Cartons on our infeed conveyor run between two plastic guide strips, and the strips need a stiff backing. Zero is the middle of the guide's length, on the strip's back.

The strip is HDPE, 948 long, 50 high and 10 thick, and it must not bow between its screws. Behind the backing stand two steel posts, 50 wide and 6 thick, at −342.5 and +222.5 along the guide; each has two M8 screws 26 apart, side by side. At both ends a plastic lead-in nose goes on with two M4 screws, one above the other, 20 apart and 6 behind the strip's back. The guide is 950 long without its noses.

A 25 kg carton can push sideways with 100 N, even at the very end. It must not meet metal. 600 a year.

The long overhang sets the section. From the last post screw at 235.5 to the end at 475 is 240 mm, so 100 N gives 24 N m.

Flat 6063 bar, 35 × 12, is enough: 37 MPa where the M8 hole weakens it, and 1.3 mm of give at the tip if the posts hold it straight. It only has to be sawn to 950 and tapped.

Posts 6 thick can twist, though, and then the 565 mm between them bends too. With no hold against twist, the tip gives 100 × 252.5² × (565 + 252.5) / (3 × 70,000 × 5040) = 4.9 mm, besides the posts' own lean. The strip moves with the bar, so the carton still meets plastic.

The 12 mm thickness also takes all the threads. The posts' M8 screws go 10 in, and the noses' M4 holes sit in the middle of the end faces, 9 deep.

At 35 high the bar stays 7.5 inside the strip's edge above and below, so a carton touches only plastic.

Four M5 threads for the strip lie at ±140 and ±420. That's a screw every 280 mm, to keep the strip flat on the bar, and they stay clear of the post screws.

The part in build123d (millimetres):

```python
"""Guide bar. Here x = 0 is the strip's front, 10 ahead of the brief's zero on its back; y runs along the guide."""

import math
from types import SimpleNamespace as Sizes
from build123d import *

DOWN = (Align.CENTER, Align.CENTER, Align.MAX)
CUT = Mode.SUBTRACT
PITCH = {3: 0.5, 4: 0.7, 5: 0.8, 6: 1, 8: 1.25, 10: 1.5, 12: 1.75, 16: 2}
GUIDE = Sizes(x=130, y=540, z=717, long=950, high=50, strip=10, bar=12, bar_high=35, screws=(-420, -140, 140, 420), nose=25, nose_screws=20)
GUIDE_POST = Sizes(y=(197.5, 762.5), wide=50, t=6, foot=84, bolts=(36, 68), screws=26)  # stands between two rollers


def holes(plane, points, d, depth):
    """Drills into the part at hand, down from the plane."""
    with Locations(*[plane.location * Pos(*p) for p in points]):
        Cylinder(d / 2, depth, align=DOWN, mode=CUT)


def tap_depth(m, reach):
    """How deep a blind hole is drilled for a screw that goes so far in."""
    return math.ceil(reach + 4 * PITCH[m])


def panel(x0, x1, y0, y1, corner=0):
    """A rectangle by its edges, with round corners."""
    with BuildSketch(mode=Mode.PRIVATE) as outline:
        with Locations(((x0 + x1) / 2, (y0 + y1) / 2)):
            RectangleRounded(x1 - x0, y1 - y0, corner) if corner else Rectangle(x1 - x0, y1 - y0)
    return outline.sketch.face()


GUIDE.t = GUIDE.strip + GUIDE.bar


def post_screws(y, z):
    return [(y + side * GUIDE_POST.screws / 2, z) for side in (-1, 1)]


def nose_points():
    return [(GUIDE.strip + GUIDE.bar / 2, side * GUIDE.nose_screws / 2) for side in (-1, 1)]


def guide_ends():
    """The frames of a guide's two noses, each with y away from the bar."""
    return Pos(0, GUIDE.long / 2), Location((0, -GUIDE.long / 2, 0), (180, 0, 0))


def guide_bar_taps():
    """Each is (plane, points, thread, depth)."""
    back = Plane.YZ.offset(GUIDE.t)
    return [(back, [(y, 0) for y in GUIDE.screws], 5, GUIDE.bar), (back, [p for y in GUIDE_POST.y for p in post_screws(y - GUIDE.y, 0)], 8, GUIDE.bar),
            *[(Plane(end * Rot(-90, 0, 0)), nose_points(), 4, tap_depth(4, 6)) for end in guide_ends()]]


with BuildPart() as bar:
    extrude(panel(GUIDE.strip, GUIDE.t, -GUIDE.long / 2, GUIDE.long / 2), GUIDE.bar_high / 2, both=True)
    for tapped in guide_bar_taps():
        holes(*tapped)

result = bar.part
```
